- A hollow corner between a robot's elbow joint and its forearm; wires with plugs are led through it.
- Datum: centre of the face on the elbow joint, z toward the joint.
- The forearm's face is square to the first. Its centre is at x 68, z −59.8 mm, and it looks along +x.
- Both neighbours are alike: a flange of Ø114 mm with a spigot of Ø84 × 2 mm, ten M4 screws on Ø94 mm that reach 7.2 mm in, and a 3 mm pin, 5.5 mm deep, on the same circle. The screws stand every 30° from the pin, with none opposite it.
- The pins lie toward +x on the first face and toward +z on the second.
- It carries 150 N m, and 196 N m when a brake slips.
- Mass here loads the shoulder, so keep it light.
- Beer may splash it. 3,000 a year.

Two square faces so close together call for a tight bend. I sweep a round of 114 mm, the flanges' size, through a quarter circle of 59.8 mm radius, which leaves 2.8 mm at the inside of the corner. An 8.2 mm straight completes it.

No rigid core can be drawn out of that bend in one piece. The part is therefore poured in A356 in a steel die round a sand core, which is broken out afterwards.

The wall is 3.5 mm. Even 196 N m gives only 6 MPa in the plain round. So tight a bend is pressed oval and may see five times that, 30 MPa, but A356 bears about 80 MPa before it yields, even without heat treatment. So castability sets the wall rather than strength.

Bosses stand inside each mouth only as deep as the screws need: 12.8 mm for 9 mm of thread with its drill point. The middle stays open for the plugs. Both ends are then milled, bored for the spigots, drilled and tapped, and the outside is powder coated.

CAD program (CadQuery, mm):

```python
"""Elbow piece."""

import cadquery as cq
from math import cos, radians, sin, tan

ELBOW_STEP = 127.8  # the forearm's axis steps back from the upper arm's
PITCH = {2: 0.4, 2.5: 0.45, 3: 0.5, 4: 0.7, 5: 0.8, 6: 1, 8: 1.25}
DRAFT = 1.2  # degrees, on the bosses that the sand core leaves free
STOCK = 1  # on cast faces that are machined
PIN_PRESS = 0.02
LEAD = 0.5  # lead-in chamfers
SEAM_ANGLES = [a for a in range(30, 360, 30) if a != 180]  # ten screws; the alignment pin stands at 0
PILOT_DEPTH = 2.5
ALIGN_D = 3
ALIGN_DEPTH = 5.5

# The medium joint module
R = 58  # the barrel's radius
PORT = 68  # to the port's face
OUT = 68  # to the output flange's face
PLATE = 4  # the flange's thickness at the keyholes
SEAM_SCREW = (4, 12)  # thread, length
SEAM_R = 47
PILOT = 42  # radius of the flange's pilot in the port
RIM = R - 1  # radius of ports and flanges
SEAM_DEPTH = SEAM_SCREW[1] - PLATE + 1  # of the port's threads

ELBOW_BEND = ELBOW_STEP - OUT
ELBOW_WALL, ELBOW_BOSS = 3.5, 12.8


def polar(r, angle):
    return (r * cos(radians(angle)), r * sin(radians(angle)))


def lean(length, draft=DRAFT):
    return abs(length) * tan(radians(draft))


def turned(*corners):
    """A round piece from half its section, in (r, z)."""
    return cq.Workplane("XZ").polyline(corners).close().revolve(360, (0, 0), (0, 1))


def drill_depth(d, thread):
    return thread + 2 * PITCH[d]


def tapped(d, thread):
    """The room of a blind thread under z = 0, with its core hole."""
    core, deep = (d - PITCH[d]) / 2, drill_depth(d, thread)
    return turned((0, 0), (d / 2, 0), (d / 2, -thread), (core, -thread), (core, -deep), (0, -deep - 0.6 * core))


def reamed(d, depth, run_out=1):
    """The room of a blind reamed hole under z = 0, with the drill's run-out."""
    core = round(d) / 2 - 0.1
    return turned((0, 0), (d / 2, 0), (d / 2, -depth), (core, -depth), (core, -depth - run_out), (0, -depth - run_out - 0.6 * core))


def port_cuts():
    """What is machined from a port: face, pilot bore, ten threads and the pin's hole. z = 0 is the finished face; z points out of the port, x toward the pin."""
    cuts = turned((0, -PILOT_DEPTH), (PILOT, -PILOT_DEPTH), (PILOT, -LEAD), (PILOT + LEAD, 0), (R, 0), (R, 2 * STOCK), (0, 2 * STOCK))
    thread = tapped(SEAM_SCREW[0], SEAM_DEPTH)
    for a in SEAM_ANGLES:
        cuts = cuts.union(thread.translate((*polar(SEAM_R, a), 0)))
    return cuts.union(reamed(ALIGN_D - PIN_PRESS, ALIGN_DEPTH).translate((SEAM_R, 0, 0)))


def port_boss(depth):
    """A screw boss along a port's wall, in the same frame as port_cuts."""
    width = 2 * (SEAM_R - PILOT) + 1
    reach = R - SEAM_R
    height = 2 * STOCK + depth
    root = width + 2 * lean(height)
    return (
        cq.Workplane("XY", origin=(SEAM_R + reach / 2, 0, 2 * STOCK))
        .slot2D(reach + width, width)
        .workplane(offset=-height)
        .slot2D(reach + root, root)
        .loft(ruled=True)
    )


def turn(angle):
    return cq.Location((0, 0, 0), (0, 0, 1), angle)


def placed(piece, locations):
    return cq.Workplane("XY").newObject([piece.val().moved(loc) for loc in locations])


ELBOW_PORTS = [cq.Location(), cq.Location((PORT, 0, -ELBOW_BEND), (0, 1, 0), 90) * turn(180)]


def elbow_body(r, beyond):
    path = (
        cq.Workplane("XZ")
        .moveTo(0, beyond)
        .lineTo(0, 0)
        .tangentArcPoint((ELBOW_BEND, -ELBOW_BEND), relative=False)
        .lineTo(PORT + beyond, -ELBOW_BEND)
    )
    return cq.Workplane("XY", origin=(0, 0, beyond)).circle(r).sweep(path)


def elbow_room():
    """The sand core's shape, round the screw bosses at both ends."""
    return (
        elbow_body(RIM - ELBOW_WALL, STOCK)
        .cut(placed(port_boss(ELBOW_BOSS), [port * turn(a) for port in ELBOW_PORTS for a in SEAM_ANGLES]))
        .cut(placed(port_boss(ALIGN_DEPTH + 3), ELBOW_PORTS))
    )


result = (
    elbow_body(RIM, STOCK)
    .cut(elbow_room())
    .cut(placed(port_cuts(), ELBOW_PORTS))
)
```
